A screw 180 mm across trims fresh concrete to grade over most of the width of a screed, and this is its core. The bearings' centres are 2,444 mm apart, and the stub shafts, made to suit the core, need 52 mm from each of its ends to the bearing's centre. Fifteen turns of steel flight at 155 mm pitch go round it, 2,325 mm in all, and should stand at least 40 mm deep. Peak torque is 270 N m; a stone jammed under the flight's rim at mid-length then pushes across with 3 kN. Sag shows in the cut, so keep it under 0.5 mm. Wet concrete surrounds it. 120 a year.

Stiffness decides, since torque is a light load here. The largest tube that leaves 40 mm of flight is 100 mm; the stock size of 88.9 mm leaves 45.5.

With a 6.35 mm wall, tube and flights weigh about 42 kg and sag 0.26 mm between the bearings. A jammed stone's 3 kN at mid-length bend it by 3 mm, but at only 58 MPa, so it springs back. The peak torque adds 4 MPa of shear.

The length is 2,444 less twice 52, or 2,340 mm, which takes the 2,325 mm of flight with 7.5 mm to spare at each end. S355 takes the welds of flights and stub shafts. The tube is only sawn: the shafts' plugs are turned to suit its bore.

CAD program (OpenSCAD, mm):

```openscad
// Auger tube.

$fn = 192;

T6 = 6.35;
AUGER_TUBE = [88.9, T6];
AUGER_ENDS = [-1220, 1120];

eps = 0.01;

module ring(inside, outside, z0, z1) {
    translate([0, 0, z0])
        difference() {
            cylinder(d = outside, h = z1 - z0);
            translate([0, 0, -eps])
                cylinder(d = inside, h = z1 - z0 + 2 * eps);
        }
}

d = AUGER_TUBE[0];
wall = AUGER_TUBE[1];

ring(d - 2 * wall, d, 0, AUGER_ENDS[1] - AUGER_ENDS[0]);
```
